The lower end of a robot's balancing strut needs a pin, 300 a year. It is held in a cast-iron ear and stands out on the inner side. From the ear's outer face, which is round and 54 mm across, the ear's 25 mm bore runs 37 mm deep. The strut's eye, also 25 mm, is 21.8 mm wide and has the room from 55 to 77 mm, with a loose ring between. The strut pulls with 2,500 N at every position, and its eye swings through about 150° as the arm works. The pin must go in from the outside after the strut is in place, and neither pin nor eye may wander off. The ear's face can be tapped 11 mm deep.

The pin is a short cantilever. The pull acts 66 - 37 = 29 mm beyond the ear, so it bends with 72,500 N mm. A 25 mm shank has 1,530 mm³: 47 MPa, low enough for a load that never rests. I turn it from quenched and tempered 42CrMo4 and grind the shank, because the eye swings on it.

It reaches 77 mm from the ear's face, which leaves the eye 0.2 mm of end play. Three M5 threads in that end take a washer that keeps the eye on.

At the other end a head, 52 mm across and 8 thick, lies on the ear's face and stops the pin from going too deep. Six M4 screws on a 38 mm circle keep it from turning or backing out; the ear's bore takes the strut's pull. Their heads are sunk 4 mm.

The model, in build123d:

```python
"""Strut pin. z = 0 lies on the ear's outer face, and the shank runs toward -z.
STRUT_Y and EAR_FACE are measured from the robot's middle plane."""

import math
from typing import NamedTuple
from build123d import *

STRUT_Y = -160
UP = (0, 0, 1)
DOWN = (0, 0, -1)
LEFT = (0, 1, 0)
FORE = (1, 0, 0)
LEAD = 0.5
PIN_PLAY = 0.02
PITCH = {3: 0.5, 4: 0.7, 5: 0.8, 6: 1, 8: 1.25, 10: 1.5, 12: 1.75, 16: 2, 20: 1.5}  # M20 is the fine thread of panel fittings
CLEAR = {3: 3.4, 4: 4.5, 5: 5.5, 6: 6.6, 8: 9, 10: 11, 12: 13.5, 16: 17.5}
SINK = {4: 8, 5: 10, 6: 11, 8: 15, 10: 18, 12: 20}
REAMED = 0.2


class Holes(NamedTuple):
    """A pattern of holes, entering the xy plane of place from its +z side."""
    place: Location
    spots: list
    d: float
    deep: float
    kind: str = "drill"  # drill, ream, tap or countersink
    through: bool = True
    sink: tuple = (0, 0)  # counterbore: across, deep
    point: float = 0  # the cone that the drill leaves, over its diameter


def at(point, way=UP, turn=0):
    """A place whose z points along way, and whose x points forward where it can."""
    way = Vector(way).normalized()
    ahead = Vector(LEFT) if abs(way.Y) < 1e-9 and abs(way.X) > 1e-9 else Vector(FORE) - way * way.X
    return Location(Plane(point, x_dir=ahead, z_dir=way)) * Rot(0, 0, turn)


def polar(r, angle, centre=(0, 0)):
    return (centre[0] + r * math.cos(math.radians(angle)), centre[1] + r * math.sin(math.radians(angle)))


def ring(r, count, start=0):
    return [polar(r, start + 360 * k / count) for k in range(count)]


def tapped(place, spots, size, deep, through=False):
    return Holes(place, spots, size, deep, "tap", through)


def clear(place, spots, size, deep, sunk=0):
    return Holes(place, spots, CLEAR[size], deep, sink=(SINK[size], sunk) if sunk else (0, 0))


def level(z, way=UP):
    return at((0, 0, z), way)


def chamfered(profile):
    """The corners (r, z) of a turned profile whose points may carry a chamfer as a third number."""
    points = []
    for before, here, after in zip(profile[-1:] + profile[:-1], profile, profile[1:] + profile[:1]):
        for other in (before, after) if len(here) > 2 else ():
            share = here[2] / math.dist(here[:2], other[:2])
            points.append((here[0] + (other[0] - here[0]) * share, here[1] + (other[1] - here[1]) * share))
        points += [here] if len(here) == 2 else []
    return points


def spun(profile):
    return Solid.revolve(Face(Wire.make_polygon([(r, 0, z) for r, z in chamfered(profile)])), 360, Axis.Z)


def turn(profile, place=Location(), mode=Mode.ADD):
    add(spun(profile).moved(place), mode=mode)


def stairs(steps, lead=0):
    """The profile of a stepped hole under z = 0."""
    profile, top = [(0, 0)], 0
    for across, deep in steps:
        profile += [(across / 2 + lead, 0), (across / 2, -lead)] if lead and not top else [(across / 2, -top)]
        profile.append((across / 2, -deep))
        top = deep
    return profile + [(0, -top)]


def drill(*patterns):
    for h in patterns:
        steps = [h.sink] * bool(h.sink[0]) + [(h.d, h.deep)]
        if h.kind == "tap" and not h.through:
            steps.append((h.d - PITCH[h.d], h.deep + 2 * PITCH[h.d]))
        if h.kind == "ream" and not h.through and not h.point:
            steps.append((h.d - REAMED, h.deep + 1))
        profile = stairs([(h.d, h.deep)], (h.sink[0] - h.d) / 2) if h.kind == "countersink" else stairs(steps)
        hole = spun([*profile[:-1], (0, profile[-1][1] - h.point * steps[-1][0])])
        add([hole.moved(h.place * Pos(*spot)) for spot in h.spots], mode=Mode.SUBTRACT)


def plain(profile, *patterns):
    """A turned piece with its holes."""
    with BuildPart() as piece:
        turn(profile)
        drill(*patterns)
    return piece.part


EAR_FACE = -226
PIN_D = 25
STRUT_RING = ring(19, 6, 30)
WASHER_RING = ring(6.8, 3, 90)
STRUT_EYE = 22
STRUT_PIN_LONG = STRUT_Y + STRUT_EYE / 2 - EAR_FACE
STRUT_PIN = [(0, -STRUT_PIN_LONG), ((PIN_D - PIN_PLAY) / 2, -STRUT_PIN_LONG, LEAD), ((PIN_D - PIN_PLAY) / 2, 0), (26, 0, LEAD), (26, 8, 1), (0, 8)]
STRUT_PIN_HOLES, STRUT_PIN_TAPS = clear(level(8), STRUT_RING, 4, 8, 4), tapped(level(-STRUT_PIN_LONG, DOWN), WASHER_RING, 5, 11)

result = plain(STRUT_PIN, STRUT_PIN_HOLES, STRUT_PIN_TAPS)
```
